A flap servo has to be mounted inside a thin wing, which will later be filled with liquid foam. Please design its mount, 24 a year.

Datum is the servo's shaft: x outboard along it, y forward, z up. The servo body spans x -30 to 0, y -23 to 7, z ±5. Its lugs are 8 mm wide and 1.6 mm thick, reach to y = -31 and 15, and are centred on z = 0, with screw holes at x = -12, y = 11 and -27, for 2.2 x 6.5 tapping screws. Peak torque is 1.0 N m.

The opening in the lower skin spans x -34 to 12.5 and y -31.5 to 17. Its flush cover is 1 mm thick and needs a ledge. The lower skin is 0.48 mm thick, and its outside is 8.6 mm below the shaft at the front edge and 6 at the rear; the upper skin's inside is 10.4 and 7.5 mm above. The push rod leaves aft at x = 4.25, below z = 2. With the flap level it rises aft by 13.4 degrees, from an arm 9 mm long that hangs down and leans 22 degrees forward. The lead leaves inboard at y = -8.

Liquid foam must stay out of the servo's bay, so the mount is a box, open only toward the cover, with passages for rod and lead. Foam would run in through these two, so both must be closed to it while it is poured: the rod's with a waxed plug, which also keeps the rod's way aft open, and the lead's with a paper tube from the wing's root, which is glued round the hole and stays in the foam as the lead's way inboard. It has to fit two curved skins at once, and I print it in nylon.

The walls stand 2 mm outside the opening and 1.2 mm inside it. The inner part is the ledge, set 1.05 mm below the wing's surface so that the cover lies flush. The roof is 0.9 mm thick and backs the upper skin on about 0.35 mm of resin, which takes up errors in both.

Two posts, 7 mm wide, carry the lugs. The screws are 38 mm apart, so 1.0 N m alone pulls at one of them with 26 N. The rod adds to that. With the flap level it acts 7.3 mm from the shaft, so it pushes with 137 N, and its slant pulls the servo down with 32 N, of which the rear screw takes 9 N. The rod runs 16.25 mm outboard of the screws, so the lugs also pry on the posts' edges, 3.5 mm from the screws: 32 x 16.25 / 3.5 / 2 = 74 N more at each. That makes about 110 N at the rear screw, or 3 N/mm2 on the nylon round its thread, which bears several times as much. Pilot holes of 1.7 mm suit the tapping screws, which bite nearly 5 mm. If these holes ran on through the roof, resin from the bed could fill them. So they end 5.5 mm deep, 0.6 mm beyond the screws' tips, which leaves 1.3 mm of nylon over the rear one.

A slot 6 mm wide in the rear wall passes the rod, and a 5 mm hole in the inboard wall passes the lead.

CAD program (CadQuery, mm):

```python
"""Flap servo frame right."""

import math
import cadquery as cq

BOND = 0.195  # glue line under a skin
WING = [  # x, leading edge, trailing edge
    (40, -12, -256),
    (400, -16, -252),
    (780, -23, -246),
    (1100, -33, -238),
    (1300, -47, -227),
    (1450, -66, -213),
    (1540, -88, -201),
    (1580, -113, -194),
    (1596, -141, -190),
    (1602, -164, -188),
]
WING_WALL = 0.48
WING_BULGE = (0.16, 0.058)
EDGE_LAND = 0.4
FLAP_LINE = ((76, -198), (777, -198))
FLAP_HORN_X = 403
SERVO, SERVO_SHAFT, LUG, LUG_X, LUG_Y, LEAD_Y = (30, 30, 10), 7, 1.6, -12, (11, -27), -8
SERVO_Z = 5.5
LINK_X = 4.25
WING_BAY = ((-34, 12.5), (-31.5, 17))
COVER = 1


def steps(a, b, count):
    return [a + (b - a) * k / count for k in range(count + 1)]


def along(rows, s):
    """The row at station s, on curves that pass through the given rows and never overshoot them."""
    k = max(min(sum(r[0] <= s for r in rows), len(rows) - 1), 1) - 1
    step = rows[k + 1][0] - rows[k][0]
    t, out = (s - rows[k][0]) / step, []
    for c in range(1, len(rows[0])):
        rate = [(rows[i + 1][c] - rows[i][c]) / (rows[i + 1][0] - rows[i][0]) for i in (max(k - 1, 0), k, min(k + 1, len(rows) - 2))]
        p, q = (2 * a * b / (a + b) * step if a * b > 0 else 0 for a, b in zip(rate, rate[1:]))
        out.append((1 + 2 * t) * (1 - t) ** 2 * rows[k][c] + t * (1 - t) ** 2 * p + t * t * (3 - 2 * t) * rows[k + 1][c] + t * t * (t - 1) * q)
    return out


def aerofoil(rows, bulges, wall):
    """The two forms of a flying surface: its deep side, and its flat side, which carries the hinges."""

    def deep(x, t):
        lead, trail = along(rows, abs(x))
        c = t * t
        return lead + (trail - lead) * c, (lead - trail) * bulges[0] * t * (1 - c) * (1 + 0.35 * c) + EDGE_LAND * c

    def flat(x, t):
        lead, trail = along(rows, abs(x))
        c = t * t
        return lead + (trail - lead) * c, (lead - trail) * bulges[1] * t * max(1 - (c / 0.64) ** 2, 0) ** 2 + wall * (1 - max(1 - t / 0.5, 0) ** 3)

    return deep, flat


wing_top, wing_bottom = aerofoil(WING, WING_BULGE, WING_WALL)


def sunk(form, s, t, depth):
    """The point that lies depth under the form's surface, in the plane of station s."""
    (u, h), (u0, h0), (u1, h1) = form(s, t), form(s, max(t - 0.001, 0)), form(s, min(t + 0.001, 1))
    size = math.copysign(math.hypot(u1 - u0, h1 - h0), form(s, 1)[0] - form(s, 0)[0])
    nu, nh = (h1 - h0) / size, (u0 - u1) / size
    (ua, ha), (ub, hb) = form(s - 0.5, t), form(s + 0.5, t)
    depth *= min(math.hypot(1, (ub - ua) * nu + (hb - ha) * nh), 2.2)
    return u + depth * nu, h + depth * nh


def turning(test, a, b):
    """Where test turns true, between a (false) and b (true)."""
    for _ in range(24):
        a, b = (a, (a + b) / 2) if test((a + b) / 2) else ((a + b) / 2, b)
    return b


def front_of(form, s, depth):
    """Where a section at that depth first stands over the parting plane."""
    above = lambda t: sunk(form, s, t, depth)[1] > -1e-6
    first = next(k / 50 for k in range(51) if above(k / 50))
    return first and turning(above, first - 0.02, first)


def section(x, depth):
    """The wing's outline at station x, less that depth: a spline round the nose, closed by a line at the back."""
    top, bottom = (
        [sunk(form, x, t, depth) for t in steps(front_of(form, x, depth), 0.94, 28)]
        for form in (wing_top, wing_bottom)
    )
    points = [cq.Vector(x, y, z) for y, z in top[::-1]] + [cq.Vector(x, y, -z) for y, z in bottom[1:]]
    spline = cq.Edge.makeSpline(points, parameters=list(range(len(points))))
    return cq.Wire.assembleEdges([spline, cq.Edge.makeLine(points[-1], points[0])])


def panel_solid(depth, x0, x1):
    """The wing from x0 to x1, less that depth all round, and without its thin trailing edge."""
    return cq.Solid.makeLoft([section(x, depth) for x in steps(x0, x1, 4)])


def wing_bay(depth):
    """The room in the wing round the servo, in the servo's frame."""
    x, y, z = FLAP_HORN_X - LINK_X, FLAP_LINE[0][1] + 62, SERVO_Z
    return panel_solid(depth, x - 45, x + 25).moved(cq.Location((-x, -y, -z)))


def block(x, y, z):
    return cq.Workplane(origin=(x[0], y[0], z[0])).box(x[1] - x[0], y[1] - y[0], z[1] - z[0], centered=False)


def about(middle, size):
    return middle - size / 2, middle + size / 2


def oblong(x, y, z, radius, grow=0):
    """A block with round upright edges, grown all round."""
    return (
        block((x[0] - grow, x[1] + grow), (y[0] - grow, y[1] + grow), z)
        .edges("|Z")
        .fillet(radius + grow)
    )


def screw_hole(y, d=1.7, depth=5.5, lead_in=0.3):
    return (
        cq.Workplane("XZ", origin=(LUG_X, y, LUG / 2))
        .polyline([(0, 0), (d / 2 + lead_in, 0), (d / 2, lead_in), (d / 2, depth), (0, depth)])
        .close()
        .revolve(360, (0, 0), (0, 1))
    )


def servo_frame(room, bay, deeper):
    """A ring under the cover's rim, with two posts for the servo's lugs, which reach the far skin.
    In the wing it is a box, whose roof backs the top skin on a bed of resin; deeper is the room under that roof, over the cover, and under that bed."""
    (x0, _), (y0, y1) = bay
    under_roof, over_cover, under_bed = deeper
    part = (
        oblong(*bay, (-25, 25), 4, 2)
        .cut(oblong(*bay, (-25, 0), 4, -1.2))
        .cut(oblong(*bay, (-1, 25), 4, -1.2).intersect(under_roof))
        .union(block(about(LUG_X, 7), (y0 - 1.7, y1 + 1.7), (-25, 25)))
        .intersect(room)
        .cut(oblong(*bay, (-25, 0), 4).cut(over_cover))
        .cut(block(about(0, 80), (y0 + 2, y1 + 4), (0, 25)).cut(under_bed))
        .cut(block(about(LINK_X, 6), (y0 - 3, 0), (-25, 2)))  # the rod's way
        .cut(cq.Workplane("YZ", origin=(x0 - 3, LEAD_Y, 0)).circle(5 / 2).extrude(6))
        .cut(block(about(LUG_X, 9), (SERVO_SHAFT - SERVO[1] - 0.3, SERVO_SHAFT + 0.3), (-25, SERVO[2] / 2 + 0.3)))
        .cut(block(about(LUG_X, 8.6), (LUG_Y[1] - 4.3, LUG_Y[0] + 4.3), (-25, LUG / 2)))
    )
    for y in LUG_Y:
        part = part.cut(screw_hole(y))  # blind, to keep out the resin over the roof
    return part


result = servo_frame(
    wing_bay(WING_WALL + BOND),
    WING_BAY,
    [wing_bay(depth) for depth in (WING_WALL + BOND + 1.05, COVER + 0.05, WING_WALL + BOND + 0.15)],
)
```
